The bottom of a round basin in which ultrasonic discs turn 6% peroxide into fog. It must not leak, because electronics lie below.

Datum: middle of the underside; x sideways, y back.
- Wall: PVC pipe 160 × 4, bored to 153 mm for 18 mm at its end, cemented on.
- It stands on a 2 mm shelf, held by four M4 × 10 screws from below on a 124 mm circle at 45°.
- M10 threads: a drain valve from below at (−25, −60) and a float switch from above at (55, 0), both with 16 mm stems; a hose coupling from below at (−20, 46), with an 8 mm stem. Each has a 1.5 mm gasket, squeezed to 1.25 mm.
- A 12 mm overflow tube stands over that coupling.
- The fogger drops onto two 4 mm pins at (−8, ±37) and lifts off by hand.
- Load: 1 litre of liquid, and 12 N m of tilting.
- Twenty a year.

PVC is the natural choice, since it bears peroxide and cements to the pipe. A disc is turned in two set-ups, then drilled and tapped.

**Thickness.** At 16 mm, valve and float switch use nearly their whole threads, and neither stem sticks out on the far side.

**Joint to the wall.** A 152.7 mm spigot, 10 mm long, enters the bored pipe with 0.3 mm for cement. The pipe's end rests on a 6 mm flange as wide as the pipe.

**Leaks.** The four screw holes are blind: drilled 12.5 mm deep, with 10.5 mm tapped. The pins' holes stop after 10 mm. Only the three M10 holes go through, and all are sealed at their gaskets, also the one that carries the overflow.

**Overflow.** Its tube is cemented into a 6 mm deep socket that ends in the drill's point, right above the coupling.

**Tilting.** At worst the basin tilts straight toward one screw. The 12 N m then pulls the opposite screw with about 52 N, which 8 mm of thread in PVC holds easily.

The part in OpenSCAD (millimetres):

```openscad
// Basin floor.

$fn = 96;

LEAD_IN = 0.5;
DRILL_POINT = 118;
DOWEL_D = 4;
BASIN_D = 160;
BASIN_SPIGOT = 152.7;
BASE_FLANGE = 6;
BASE_T = 16;
BASIN_PCD = 124;
BASIN_TAP = 10.5;
FLOAT = [55, 0];
DRAIN = [-25, -60];
OVERFLOW = [-20, 46];
FOGGER_X = -8;
FOGGER_PIN = 37;
PIN_DEPTH = 10;
OVERFLOW_HOLE = 12.2;
OVERFLOW_GRIP = 6;
eps = 0.01;

FOGGER_PINS = [for (s = [-1, 1]) [FOGGER_X, s * FOGGER_PIN]];

module blank() {
    c = 2 * LEAD_IN;
    rotate_extrude($fn = 360)
        polygon([
            [0, 0],
            [BASIN_D / 2 - c, 0],
            [BASIN_D / 2, c],
            [BASIN_D / 2, BASE_FLANGE],
            [BASIN_SPIGOT / 2, BASE_FLANGE],
            [BASIN_SPIGOT / 2, BASE_T - c],
            [BASIN_SPIGOT / 2 - c, BASE_T],
            [0, BASE_T]
        ]);
}

module overflow_socket() {
    r = OVERFLOW_HOLE / 2;
    rotate_extrude()
        polygon([
            [0, -r / tan(DRILL_POINT / 2)],
            [r, 0],
            [r, OVERFLOW_GRIP + eps],
            [0, OVERFLOW_GRIP + eps]
        ]);
}

module tapped_hole() {
    translate([0, 0, -eps]) {
        cylinder(r = 2, h = BASIN_TAP + eps);
        cylinder(r = 1.65, h = BASIN_TAP + 2 + eps);
    }
}

difference() {
    blank();

    // M10 for the valve, the float switch and the overflow's coupling
    for (p = [DRAIN, FLOAT, OVERFLOW])
        translate([p[0], p[1], -eps])
            cylinder(r = 5, h = BASE_T + 2 * eps);

    // the overflow tube's socket ends in the drill's point
    translate([OVERFLOW[0], OVERFLOW[1], BASE_T - OVERFLOW_GRIP])
        overflow_socket();

    for (k = [0:3])
        rotate([0, 0, 45 + 90 * k])
            translate([BASIN_PCD / 2, 0, 0])
                tapped_hole();

    for (p = FOGGER_PINS)
        translate([p[0], p[1], BASE_T - PIN_DEPTH])
            cylinder(d = DOWEL_D, h = PIN_DEPTH + eps);
}
```
